- Carries the fixed end of a cable drag chain between two upright plates, and ties the plates together.
- The plates stand 150 mm apart and reach 67.5 mm either side of their centre line, which is the datum. Each has holes for M8 screws on that line and 50 mm behind it, at one height.
- The chain's end bracket lies on top. Two M6 x 20 screws pass through 8 mm of it, 74 mm apart and 15 mm in front of the line.
- The first free link pivots 35 mm in front of the line, 44 mm above the bracket's underside. It droops by up to 30 degrees.
- The shelf is shaken with the chain and its cables as the machine moves.
- 12 a year, indoors.

The front edge decides this shape. When the first link droops by 30 degrees, its underside swings down past the shelf. To clear it, the edge must stay 44 x tan 15° = 11.8 mm behind the pivot. I stop it 13 mm behind, which is 22 mm in front of the centre line. That leaves 4 mm of metal in front of the M6 threads.

The plate is 150 mm wide, to fill the gap between the uprights, and ends flush with their rear edges. Screwed through its ends with two M8 on each side, it also keeps the uprights square.

Those edge threads call for thickness: 20 mm leaves 6 mm of aluminium above and below an M8. It also gives the chain's screws the full 12 mm that they have left.

The blank is cut from plate; drilling and tapping finish it.

CAD program (build123d, mm):

```python
"""Chain shelf."""

from build123d import *

UP = Vector(0, 0, 1)
X = Vector(1, 0, 0)
SIDES = (-1, 1)
PITCH = {3: 0.5, 5: 0.8, 6: 1, 8: 1.25, 10: 1.5, 12: 1.75, 16: 2, 20: 2.5}
TAP_DRILL = {3: 2.5, 5: 4.2, 6: 5, 8: 6.8, 10: 8.5, 12: 10.2, 16: 14, 20: 17.5}
SADDLES = (690, 1990)
UPRIGHT_Z = SADDLES[0]
UPRIGHT_W = 135
SADDLE_W = 150
SHELF_T = 20
SHELF_Z = (-22, UPRIGHT_W / 2)
SHELF_SCREWS = (0, 50)
LINK = 61
LINK_SCREWS = [(41, -37), (41, 37)]
CHAIN_START = 655
HIGH = (Align.CENTER, Align.CENTER, Align.MAX)


def level(z):
    return Plane.XY.offset(z)


def side(way, distance, z=0):
    """The upright face that looks toward way; its own y is the piece's z."""
    return Plane(way * distance + UP * z, x_dir=UP.cross(way), z_dir=way)


def spots(plane, places, under=False):
    """Places on a face, with z out of it; under: on a face that looks the other way."""
    return [plane.location * Pos(x, y) * Rot(180 * under, 0, 0) for x, y in places]


def holes(where, d, depth, lead=0):
    with Locations(*where):
        Cylinder(d / 2, depth, align=HIGH, mode=Mode.SUBTRACT)
        if lead:
            Cone(d / 2, d / 2 + lead, lead, align=HIGH, mode=Mode.SUBTRACT)


def tapped(where, m, depth, drilled=None):
    """Blind threads; the drill goes three pitches further."""
    holes(where, TAP_DRILL[m], drilled or depth + 3 * PITCH[m])
    holes(where, m, depth)


def outline(points, plane=Plane.XY, radius=0):
    if sum(a[0] * b[1] - a[1] * b[0] for a, b in zip(points, [*points[1:], points[0]])) < 0:
        points = points[::-1]
    with BuildSketch(plane) as sketch:
        Polygon(*points, align=None)
        if radius:
            fillet(sketch.vertices(), radius)
    return sketch.sketch


def oblong(xs, ys, plane=Plane.XY, radius=0):
    return outline([(xs[0], ys[0]), (xs[1], ys[0]), (xs[1], ys[1]), (xs[0], ys[1])], plane, radius)


def across(width):
    return -width / 2, width / 2


SHELF_HOLES = [(y, CHAIN_START + LINK - x) for x, y in LINK_SCREWS]

with BuildPart() as part:
    extrude(oblong(across(SADDLE_W), SHELF_Z), SHELF_T)
    holes(spots(level(SHELF_T), [(x, z - UPRIGHT_Z) for x, z in SHELF_HOLES]), 6, SHELF_T)
    for s in SIDES:
        tapped(spots(side(X * s, SADDLE_W / 2, SHELF_T / 2), [(s * z, 0) for z in SHELF_SCREWS]), 8, 14)

result = part.part
```
